A pool cleaner carries a nameplate on its curved front, just under a push button. Design the plate; 30,000 are needed a year.

Datum: the middle of the recess's lower edge, with heights measured up the face.

- The recess is 1 mm deep and 34.9 mm high, 46.2 mm wide at the bottom and 82.7 mm at the top, with rounded corners.
- The face leans forward 4 mm over this height, and bows back by about 0.7 mm at its ends.
- The button's window is 48 mm wide. It starts at height 26.1 mm and runs up past the recess.
- Two holes of 3.15 mm pass through the wall at 26 mm to each side, height 18.2 mm. Round each hole the wall's back has a flat pad 6.4 mm across, about 2.6 mm behind the recess's floor, with free space beyond.
- Fingers and pool walls knock the plate. It lives in sun and chlorinated water, and must never come off.

The plate has to follow a curved recess, clear the button and stay on for good. I mould it in ASA, which stands up to sun.

It is 1.8 mm thick: almost 1 mm lies in the recess and 0.8 mm stands proud, so the recess covers more than half of the plate's edge. The outline leaves 0.2 mm all round. A notch 50 mm wide in the top edge leaves 1 mm on each side of the button's window.

Two 3 mm pegs on the back pass through the holes, and their ends are heat-staked into heads 5.4 mm across and 1.4 mm thick. Each head takes about 4.9 mm of the tapering peg, so the pegs are moulded that much longer. Staking needs no screws or glue, and the heads cannot pull back through 3.15 mm holes. The pegs have only about 0.1 mm of play to each side, less than the plate has in its recess, so they take a sideways knock first. Their 14 mm² bear about 350 N in shear, at 25 MPa for ASA.

The part in FreeCAD (millimetres):

```python
"""Badge. Its two pegs are heat-staked behind the fascia, the cleaner's curved front.

Drawn as staked; it is moulded as badge_blank(4.9), without the heads.
Z is up and the front faces -Y. The brief's datum lies on the face at x = 0, z = 96.8.
"""

import math

import FreeCAD as App
import Part
from FreeCAD import Vector

LEAST_DRAFT = 0.6  # tall ribs, bores and seams
BODY = {
    133: [(0, 96), (60, 94.5), (116, 90), (150, 82), (170, 73), (183, 59), (189, 34), (191, 0)],
    99: [(0, 92), (60, 90), (116, 85), (144, 77), (161, 68), (172, 55), (177, 32), (178, 0)],
    80: [(0, 84), (59, 82), (113, 77), (136, 70), (149, 62), (158, 50), (162, 30), (163, 0)],
    64: [(0, 70), (55, 68), (102, 64), (119, 59), (128, 52), (133, 43), (135, 26), (136, 0)],
}
BADGE = [(23, 97), (41, 131.5), (25, 131.5), (25, 122.5)]  # right half (x, z)
BADGE_PEGS, BADGE_PEG_D = [(-26, 115), (26, 115)], 3
STAKE_Y, STAKE_D, STAKE_H = -90, 5.4, 1.4  # the pegs' heads


def slope(degrees):
    return math.tan(math.radians(degrees))


def both_sides(half):
    """A symmetric outline from its right half."""
    return [*half, *((-u, v) for u, v in reversed(half) if u)]


def smooth(z, points):
    """A closed spline with a knot at each point, so that outlines of one family loft evenly."""
    curve = Part.BSplineCurve()
    curve.interpolate(
        Points=[Vector(x, y, z) for x, y in points],
        PeriodicFlag=True,
        Parameters=[float(k) for k in range(len(points) + 1)],
    )
    return Part.Wire([curve.toShape()])


def moved_in(ring, by):
    """The points of an anticlockwise ring, moved inward; by has one distance for each point."""
    points = [Vector(x, y, 0) for x, y in ring]
    out = []
    for k, point in enumerate(points):
        before = (point - points[k - 1]).normalize()
        after = (points[(k + 1) % len(points)] - point).normalize()
        along = (before + after).normalize()
        out.append((point.x - along.y * by[k], point.y + along.x * by[k]))
    return out


def pegs(y, spots, d, length, taper=0):
    """Round bosses toward +Y, d across at y and drafted away from it."""
    tip = d - 2 * length * slope(taper)
    shapes = []
    for x, z in spots:
        base = Vector(x, y, z)
        if taper:
            shapes.append(Part.makeCone(d / 2, tip / 2, length, base, Vector(0, 1, 0)))
        else:
            shapes.append(Part.makeCylinder(d / 2, length, base, Vector(0, 1, 0)))
    return shapes


def whole_ring(quarter):
    """An anticlockwise ring from the quarter that runs from the Y axis to the X axis."""
    upper = [*reversed(quarter), *((-x, y) for x, y in quarter[1:])]
    return [*upper, *((x, -y) for x, y in reversed(upper[1:-1]))]


def skin(inset):
    """The body below its crease as one solid, inset by a wall: flank and a rounded chin."""
    crease, waist, chin, foot = BODY
    rings = {z: whole_ring(quarter) for z, quarter in BODY.items()}

    def section(z, other, lift):
        steep = [inset * math.hypot(1, math.dist(a, b) / (z - other)) for a, b in zip(rings[z], rings[other])]
        return smooth(z + lift * inset, moved_in(rings[z], steep))

    sections = [
        section(crease, waist, -0.4),
        section(waist, crease, 0.15),
        section(chin, waist, 0.3),
        section(foot, chin, -0.1),
    ]
    flank = Part.makeLoft(sections[:2], True, True)
    rounded_chin = Part.makeLoft(sections[1:], True, False, False, 8)
    return flank.fuse(rounded_chin)


def badge_blank(beyond):
    """The badge with pegs that stand so far out behind the fascia."""
    points = [Vector(x, -78, z) for x, z in both_sides(BADGE)]
    outline = Part.makePolygon([*points, points[0]])
    badge = Part.Face(outline).extrude(Vector(0, -25, 0))
    corners = [e for e in badge.Edges if e.BoundBox.YLength > 24]
    badge = badge.makeFillet(1.5, corners)
    badge = badge.common(skin(-0.8)).cut(skin(0.98))
    return badge.multiFuse(pegs(STAKE_Y - 3.2, BADGE_PEGS, BADGE_PEG_D, 3.2 + beyond, taper=LEAST_DRAFT))


heads = pegs(STAKE_Y, BADGE_PEGS, STAKE_D, STAKE_H)
result = badge_blank(0).multiFuse(heads).removeSplitter()
Part.show(result)
```
